Motor leads leave a hexacopter's arm at its inner end, over the sawn edge of a carbon tube 16 mm outside and 14 mm inside, and vibration would saw through their insulation. We need 300 liners a year for that edge, open for a bundle that passes a 10 mm ring. The liner is fitted first and then travels with the tube through clamps bored 16.05 mm, until it meets a lip with a 13.5 mm hole that stops the arm; it has to stay in the tube without glue when the arm is pulled out again.

Everything here follows from the liner travelling through the clamps. Its head is 15.5 mm across, 0.55 mm less than their bore, yet wide enough to cover most of the tube's edge. It also becomes the arm's end stop, so it is a plain flange 1.5 mm thick with a flat face.

The bore is 11.5 mm right through. Its mouth is rounded with a 1 mm radius where the leads bend, which widens it to 13.5 mm, the same as the hole in the lip. That leaves a flat ring from 13.5 to 15.5 mm to bear on the lip.

I turn it from HDPE, which is soft on insulation. Two barbs 14.5 mm across hold the 8 mm spigot in the 14 mm tube; its 1 mm wall flexes as they enter.

The model, in CadQuery:

```python
"""Arm bush. Keeps the motor's leads off the tube's sawn edge."""

import cadquery as cq

ARM_D = 16
ARM_WALL = 1
BUSH_D, BUSH_HEAD, BUSH_EDGE = 15.5, 1.5, 1  # in the inner end, slim enough to slide through the clamps
SPIGOT_D, SPIGOT_BORE, SPIGOT_L = 13.5, 11.5, 8
BARBS, BARB_PITCH, BARB_RAMP, BARB_LAND, BARB_TIGHT = 2, 3.5, 2, 0.3, 0.5


def spigot_outline():
    """(r, z) along the outside of a spigot, from its tip to the head at z = 0."""
    root, crest = SPIGOT_D / 2, (ARM_D + BARB_TIGHT) / 2 - ARM_WALL
    barb = [(root, 0), (crest, BARB_RAMP), (crest, BARB_RAMP + BARB_LAND), (root, BARB_RAMP + BARB_LAND + crest - root)]
    return [(r, z + k * BARB_PITCH - SPIGOT_L) for k in range(BARBS) for r, z in barb] + [(root, 0)]


bush = (
    cq.Workplane("XZ")
    .polyline([*spigot_outline(), (BUSH_D / 2, 0), (BUSH_D / 2, BUSH_HEAD), (SPIGOT_BORE / 2, BUSH_HEAD), (SPIGOT_BORE / 2, -SPIGOT_L)])
    .close()
    .revolve(360, (0, 0, 0), (0, 1, 0))
    .faces(">Z")
    .edges(cq.selectors.RadiusNthSelector(0))
    .fillet(BUSH_EDGE)
)

result = bush
```
